A drone's landing leg is a 14 mm steel tube, held in a half-round groove under a beam; this piece closes the clamp from below. From the tube's axis, the beam's flat face is 0.5 mm up, 32 mm long across the tube and 16 mm wide along it, with M4 threads 10.5 mm to each side, and a plate lies 14 mm below. When one skid lands first, 368 N pushes up at a foot 275 mm outside the near clamp, and the far clamp, 90 mm further in, must hold the tube up with 368 x 275 / 90 = 1,120 N. It works outdoors, and 800 are needed a year.

The tube must be gripped before the two halves meet, so the cap's top stays 0.5 mm below the axis, which leaves a 1 mm gap to the beam.

I saw 6061-T6 bar to length and mill the groove and holes. The block matches the beam's 32 x 16 mm face and is 12 mm high, ending 1.5 mm above the plate. Under the groove 5.5 mm of metal remains. As a beam between screws 21 mm apart it sees 1,120 x 21 / 4 / 81 mm3 = 73 MPa from the landing, against a yield of 240. The gap stays open, so the screws' own pull bends the cap too: at a usual 2 N m each pulls about 2,500 N, and the pair alone would give 5,000 x 21 / 4 / 81 = 324 MPa. They must therefore be tightened to only 0.8 N m, in thread lock. Each then pulls about 0.8 / (0.2 x 0.004) = 1,000 N, and with the landing on top the cap sees at most 3,120 x 21 / 4 / 81 = 202 MPa.

Counterbores 8 mm wide and 4.5 deep sink the M4 cap heads by 0.5 mm, so nothing stands out toward the plate.

The model, in FreeCAD:

```python
"""Leg cap."""

import FreeCAD as App
import Part
from FreeCAD import Vector

CLEAR = {2.2: 2.5, 2.5: 2.9, 3: 3.4, 4: 4.5}  # clearance holes
LEG_D = 14
CLAMP = (32, 16, 12)
CLAMP_GAP = 1
CLAMP_SCREW_X = 10.5
CLAMP_COUNTERBORE = (8, 4.5)
CLAMP_HOLES = [(-CLAMP_SCREW_X, 0), (CLAMP_SCREW_X, 0)]

bottom = -CLAMP_GAP / 2 - CLAMP[2]

cap = Part.makeBox(*CLAMP, Vector(-CLAMP[0] / 2, -CLAMP[1] / 2, bottom))
cap = cap.cut(Part.makeCylinder(LEG_D / 2, CLAMP[1], Vector(0, -CLAMP[1] / 2, 0), Vector(0, 1, 0)))
for x, y in CLAMP_HOLES:
    base = Vector(x, y, bottom)
    cap = cap.cut(Part.makeCylinder(CLEAR[4] / 2, CLAMP[2], base))
    cap = cap.cut(Part.makeCylinder(CLAMP_COUNTERBORE[0] / 2, CLAMP_COUNTERBORE[1], base))

result = cap
Part.show(result)
```
